Each of the drone's arms plugs into the body, and its electrical pins need a holder inside the hollow aluminium spigot; 400 a year.

Datum: the spigot's axis and an internal shoulder. Toward the tip the bore is 34 mm, toward the arm 32.6. The mating contact holder stops 7.5 mm in front of the shoulder. Two power pins with 5.5 mm bodies stand at (±5.5, 0), two signal pins with 3 mm bodies at (0, ±8). The power pins carry 25 A at 22 V at the peak, and all four must line up with any aircraft's contacts.

A 3 mm key pin crosses the spigot's wall on the +y side, 2.5 mm behind the shoulder, and its end sticks 2.6 mm into the bore. The holder must always sit at the same angle to it. An O-ring seals the spigot as it slides in, so trapped air needs a way through to the arm.

An insulating part with several small features, 400 a year and no high load: I print it in PA12 powder, with no tool to pay for.

A disc, 33.6 mm across and 1.5 thick, lies on the shoulder and sets the depth. Behind it a thin skirt enters the smaller bore and centres the part. A 3.4 mm slot in the skirt straddles the key pin, so it can go in at one angle only.

In front the pins are held by a cross, 7 mm deep in all, which stops 0.5 mm short of the mating holder. It has 1.2 mm of wall round each hole, and the rest is left away. The holes are 0.4 mm wider than the pins' bodies. The pins can then be potted while they sit in a master plug, and the accuracy comes from that and not from the print.

A separate 2.5 mm hole lets the air out as the arm goes home.

The model, in build123d:

```python
"""Plug insert."""

from build123d import *

GLUE_LINE = 0.2  # gap round the holder, round each pin's body, and on each side of the key pin
SPIGOT_BORE = 32.6
SPIGOT_RECESS = 34
KEY_D = 3
POWER_PINS, SIGNAL_PINS = [(5.5, 0), (-5.5, 0)], [(0, 8), (0, -8)]
POWER_CONTACT, SIGNAL_CONTACT = (5.5, 4), (3, 2)  # body and pin of the gold-plated bullet contacts
INSERT_WALL, INSERT_DISC, INSERT_SKIRT = 1.2, 1.5, 6
PLUG_INSERT_T = 7
BREATHER_AT, BREATHER_D = (6, 7.5), 2.5  # lets the air out as an arm is pushed home
UP = (Align.CENTER, Align.CENTER, Align.MIN)
DOWN = (Align.CENTER, Align.CENTER, Align.MAX)
ONWARD = (Align.MIN, Align.CENTER, Align.CENTER)
seat = SPIGOT_RECESS
neck = SPIGOT_BORE
way = -1
reach = PLUG_INSERT_T
pin_angle = 90

front, back = (UP, DOWN)[::way]
contacts = [(places, body / 2 + GLUE_LINE) for places, (body, _) in ((POWER_PINS, POWER_CONTACT), (SIGNAL_PINS, SIGNAL_CONTACT))]
with BuildPart() as solid:
    Cylinder(neck / 2 - GLUE_LINE, INSERT_SKIRT, align=back)
    Cylinder(neck / 2 - GLUE_LINE - INSERT_WALL, INSERT_SKIRT, align=back, mode=Mode.SUBTRACT)
    chamfer(solid.edges().group_by(Axis.Z)[0 if way > 0 else -1].sort_by(SortBy.RADIUS)[-1], 0.3)
    Box(neck, KEY_D + 2 * GLUE_LINE, 2 * INSERT_SKIRT, rotation=(0, 0, pin_angle), align=ONWARD, mode=Mode.SUBTRACT)
    Cylinder(seat / 2 - GLUE_LINE, INSERT_DISC, align=front)
    with BuildSketch():
        for places, radius in contacts:
            SlotCenterPoint((0, 0), places[0], 2 * (radius + INSERT_WALL))
    extrude(amount=way * reach)
    for places, radius in (*contacts, ([BREATHER_AT], BREATHER_D / 2)):
        with Locations(*places):
            Hole(radius)

result = solid.part
```
